Belts, clutch and pulleys hang under a mower's engine cradle, and this part must close their right half from the side and below, meeting a left half on the centre plane. Heights are from the cradle's lengthwise tilt axis and lengths from the upright cutter axis: the cradle's side face stands 207 mm out with its lower edge at +70 mm and M6 threads at +82 mm, 130 mm ahead and 260 mm behind; end walls stand 195 mm ahead and 308 mm behind; the lowest turning bolt head is at -14 mm; and a shaft joint 82 mm across passes down the cutter axis, leaning 10°. The cradle leans 20° over fixed deck ribs at -80 mm, grass and dust abound, and 400 are needed a year.

This is a light cover that comes off for belt changes, so 1.6 mm DC01 is enough, laser-cut, bent twice and coated.

The floor lies 20 mm below the tilt axis, which leaves 5 mm under the turning bolt head. It is flat to 130 mm from the middle, then slopes up to the side wall. A square corner would sink to 90 mm below the axis at 20° of lean, and strike the ribs at 80 mm. The sloped one keeps about 16 mm off them.

The side wall ends just under the cradle's edge, and only two tabs, 30 mm wide, reach up to the threads. Two screws therefore hold the side wall. The guard is 503 mm long, to cover both end walls. A half-round notch of 54 mm radius gives the leaning joint room.

The tabs alone would hold the guard too weakly: its 1.6 kg, centred some 79 mm inside the side wall, would bend them with about 1.3 N m. That is 50 MPa at rest and 150 MPa in a jolt of 3 g, where DC01 may yield from 140 MPa. The floor therefore has a 6.6 mm hole near each end, 14 mm in from the end and 60 mm from the centre plane, for an M6 screw up into the end wall. The weight then hangs between tabs and floor screws. Reckoned as a beam built in at the tabs and resting on the floor screws, it puts about 17 MPa on the tabs, and 51 MPa in that jolt. Four screws free the guard.

The end walls' designer is asked for a tongue over each hole, with an M6 thread: 30 mm wide, bent inward from the wall's foot to 25 mm from its outer face, its underside 19 mm below the tilt axis; and for its mirror image for the left half. Until the walls have these tongues, the tabs alone hold the guard, and it must not go into use. A flange along the whole foot would be in the way, because the clutch comes out downward for a belt change, and the arm that keeps its coil from turning reaches almost to the rear wall at the centre plane.

The part in CadQuery (millimetres):

```python
"""Right belt guard. x runs from the mower's nose to its engine end, y to the right and z up; the cutter axis stands at x = 200, y = 0, and the tilt axis lies at y = 0, z = 270."""

import cadquery as cq

CLEAR = {3: 3.4, 4: 4.5, 5: 5.5, 6: 6.6, 8: 9, 10: 11, 12: 13.5}  # ISO 273 clearance holes
HEAVY = 10
EDGE_BREAK = 0.3  # brushed off the cut edges of sheet that a hand meets and that is too large to tumble
CUTTER_X = 200
CRADLE_HALF = 207
CRADLE_LOW = 340
CRADLE_BOLT_Z = 352
TROUGH_T, TROUGH_XS, TROUGH_KNEE, TROUGH_FLOOR, TROUGH_BOLT_XS, TROUGH_HOLE = 1.6, (5, 508), 290, (130, 250), (70, 460), 108  # the belts' guards
TROUGH_SCREW = (14, 60)  # in the floor, from each end and from the centre plane; clear of the clutch's arm

side, (y, z), (front, rear) = CRADLE_HALF + TROUGH_T / 2, TROUGH_FLOOR, TROUGH_XS
rim, top = CRADLE_LOW - 1, CRADLE_BOLT_Z + 11
tabs = [corner for x in TROUGH_BOLT_XS[::-1] for corner in ((x + 15, rim), (x + 15, top), (x - 15, top), (x - 15, rim))]


def trough(offset, r):
    """A solid trough, offset from the sheet's middle line and rounded at its bends; it reaches past the guard's edges."""
    return (
        cq.Workplane("YZ")
        .polyline([(side, top + 40), (side, TROUGH_KNEE), (y, z), (-50, z), (-50, top + 40)])
        .close()
        .offset2D(offset, "intersection")
        .extrude(rear + 1)
        .edges("|X")
        .fillet(r)
    )


# The guard's outline and bolt holes, seen from the side
blank = (
    cq.Workplane("XZ", origin=(0, 0.5, 0))
    .polyline([(front, z - 5), (rear, z - 5), (rear, rim), *tabs, (front, rim)])
    .close()
    .pushPoints([(x, CRADLE_BOLT_Z) for x in TROUGH_BOLT_XS])
    .circle(CLEAR[6] / 2)
    .extrude(-(side + 10))
    .edges("|Y and >Z")
    .fillet(5)
)

guard = trough(TROUGH_T / 2, 3 * TROUGH_T).cut(trough(-TROUGH_T / 2, 2 * TROUGH_T)).intersect(blank)

floor = cq.Workplane("XY", origin=(0, 0, z - 5))
guard = guard.cut(floor.center(CUTTER_X, 0).circle(TROUGH_HOLE / 2).extrude(10))

# screwed to the end walls, so that the floor's weight doesn't bend the tabs
screws = [(x, TROUGH_SCREW[1]) for x in (front + TROUGH_SCREW[0], rear - TROUGH_SCREW[0])]
guard = guard.cut(
    cq.Workplane("XY", origin=(0, 0, z - 5)).pushPoints(screws).circle(CLEAR[6] / 2).extrude(10)
)

# Break the cut edges on both sides of the sheet, but for its round holes; only the bend lines run its full length
guard = (
    guard.edges()
    .filter(lambda e: HEAVY < e.Length() < rear - front - 1 and not e.IsClosed())
    .chamfer(EDGE_BREAK)
)

result = guard
```
